All leads enter the robot's elbow through one window, and this part closes it and carries the connectors. Positions are from the window's centre, x forward, z up.

The window is 54 x 76 mm. Round it is a flat pad of 88 x 108 mm with M5 threads at (±35, ±45) and a thin rubber gasket.

Two connectors mount on it:
- The main harness socket, at (2, -18). It carries the motors' 200 V. Its M32 thread has a flat 15 mm forward of centre that stops it turning; a flange sits behind and a ring nut in front. Over it goes a 48 mm square hood, held by M4 screws on a 36 mm square.
- The feeder socket, at (-10, 26). It screws in by its own M16 x 1.5 thread and has a Ø22 collar.

The conduit on the hood swings as the elbow turns; allow for a 100 N tug. Fitters pull the part out with the leads attached. 300 a year.

Everything here lies in one plane, so a laser-cut plate is enough, with its threads tapped in a jig. Aluminium 5052 doesn't rust and is light on the moving arm.

Thickness follows from the threads. Behind the plate nobody can hold loose nuts once it is on the window, so the hood's M4 screws and the M16 socket thread go straight into it. At 5 mm the M4 screws have seven turns each and the socket a little over three.

The outline is 84 x 104 mm, 2 mm inside the pad all round, with 7 mm from each fixing hole's centre to the straight edges and 6.2 mm to the rounded corner. The harness hole is a D, cut with 0.2 mm play: radius 16.2 mm, flat at 15.2 mm. The laser makes it as easily as a round hole, and it takes the torque of the ring nut. The four corner holes are Ø5.5.

The plate is painted, sits on rubber, carries 200 V and hangs free once its screws are out, so the screws alone can't surely earth it. It has an M5 thread at (15, 26) for an earth lead of 1.5 mm² to the elbow housing, long enough to stay on while the plate is pulled out. Round the thread, Ø14 on the inside is masked from the paint and left bare; this seat lies 5 mm inside the window's edges. The housing has no earth point yet: its designer is asked for an M5 thread 10 mm deep with a bare seat of Ø14, within reach through the window.

The part in CadQuery (millimetres):

```python
"""Side plate, lying on its inner face. The origin is at the window's centre: x is forward, y is up (the brief's z), and z points out of the elbow."""

import math
import cadquery as cq

CLEAR = {3: 3.4, 4: 4.5, 5: 5.5, 6: 6.6, 8: 9, 10: 11, 12: 13.5, 16: 18}


def grid(w, h):
    return [(-w / 2, -h / 2), (w / 2, -h / 2), (w / 2, h / 2), (-w / 2, h / 2)]


SIDE_PLATE = (84, 104, 5)
SIDE_AT = grid(70, 90)
FITTING_AT, FITTING_SCREWS_AT, FEED_SOCKET_AT = (2, -18), grid(36, 36), (-10, 26)
EARTH_AT = (15, 26)  # on the inside, a seat of 14 diameter round it is masked from the paint
HARNESS_THREAD, HARNESS_FLAT, HARNESS_PLAY = 32, 15, 0.2  # the harness parts under the fitting, at a socket in a D-shaped hole


def harness_cutout(play=0):
    r, flat = HARNESS_THREAD / 2 + play, HARNESS_FLAT + play
    h = math.sqrt(r**2 - flat**2)
    return (
        cq.Workplane("XY", origin=(*FITTING_AT, 0))
        .moveTo(flat, -h)
        .lineTo(flat, h)
        .threePointArc((-r, 0), (flat, -h))
        .close()
        .extrude(SIDE_PLATE[2])
    )


hole = harness_cutout(HARNESS_PLAY)
plate = (
    cq.Workplane("XY")
    .box(*SIDE_PLATE, centered=(True, True, False))
    .edges("|Z")
    .fillet(9)
    .cut(hole)
)

# A thread is drawn at its major diameter.
result = (
    plate.faces(">Z")
    .workplane(origin=(0, 0, SIDE_PLATE[2]))
    .tag("top")
    .pushPoints(SIDE_AT)
    .hole(CLEAR[5])
    .workplaneFromTagged("top")
    .pushPoints([(FITTING_AT[0] + u, FITTING_AT[1] + v) for u, v in FITTING_SCREWS_AT])
    .hole(4)
    .workplaneFromTagged("top")
    .pushPoints([FEED_SOCKET_AT])
    .hole(16)
    .workplaneFromTagged("top")
    .pushPoints([EARTH_AT])
    .hole(5)
)
```
